- Purpose: keep one end of a toothed belt down in the teeth of its holder, on the carriage of a linear axis.
- Datum: middle of the clamped length, on the belt's back; z up.
- Belt: 8M, 30 mm wide, steel cords; seven teeth (56 mm) lie in the holder.
- Holder: flat shoulders beside the belt at z -6, from 15.5 to 27 mm off centre. M4 screws pass it at x ±16, y ±21.5.
- Room: roof at z 9; fixed walls pass at y ±33; the belt's other clamp begins 28 mm away on one side, a pillar 30 mm away on the other.
- Load: 500 N of belt tension and up to 436 N of thrust, reversing at every stroke.
- Quantity: 800 a year.

Seven teeth share at most 936 N, about 134 N each, as long as they can't climb out of their grooves. The clamp only has to stay flat on the belt's back.

I make it a bridge, milled from 6061 bar in two set-ups. It is 55 mm long, so it covers all seven teeth and leaves 0.5 mm to the next clamp's limit. Its 4 mm web lies on the belt, and its feet go down 6 mm to the holder's shoulders. The feet set how far the belt is squeezed, however hard the screws are tightened.

The gap between the feet is 31.5 mm, which guides the 30 mm belt with 0.75 mm on each side. Four 4.5 mm holes run down through the feet, so the screws don't bend the web. With the web at 4 mm, a 4 mm screw head still clears the roof by 1 mm.

The model, in FreeCAD:

```python
"""Belt clamp. A bridge that keeps one end of the belt in the holder's teeth; z = 0 is the belt's back."""

import FreeCAD as App
import Part
from FreeCAD import Vector

CLEAR = {3: 3.4, 4: 4.5, 5: 5.5, 6: 6.6}
DECK_H = 35
BLOCK_TOP = 30
NECK_WIDTH = 54
SADDLE_THICK = 11
SADDLE_UNDER_H = DECK_H + BLOCK_TOP
SADDLE_H = SADDLE_UNDER_H + SADDLE_THICK
HOLDER_WIDTH = NECK_WIDTH
BELT_CLAMP_LENGTH = 55
BELT_CLAMP_THICK = 4
BELT_CLAMP_H = 82
BELT_CLAMP_SPAN = 31.5
BELT_CLAMP_HOLES = [(x, y) for x in (-16, 16) for y in (-21.5, 21.5)]


def box_under(length, width, height, top):
    corner = Vector(-length / 2, -width / 2, top - height)
    return Part.makeBox(length, width, height, corner)


def bore(places, d, depth):
    return [Part.makeCylinder(d / 2, depth, place, Vector(0, 0, -1)) for place in places]


clamp = box_under(BELT_CLAMP_LENGTH, HOLDER_WIDTH, BELT_CLAMP_THICK + BELT_CLAMP_H - SADDLE_H, BELT_CLAMP_THICK)
clamp = clamp.cut(box_under(BELT_CLAMP_LENGTH, BELT_CLAMP_SPAN, BELT_CLAMP_H - SADDLE_H, 0))
clamp = clamp.cut(bore([Vector(x, y, BELT_CLAMP_THICK) for x, y in BELT_CLAMP_HOLES], CLEAR[4], BELT_CLAMP_THICK + BELT_CLAMP_H - SADDLE_H))

result = clamp.removeSplitter()
Part.show(result)
```
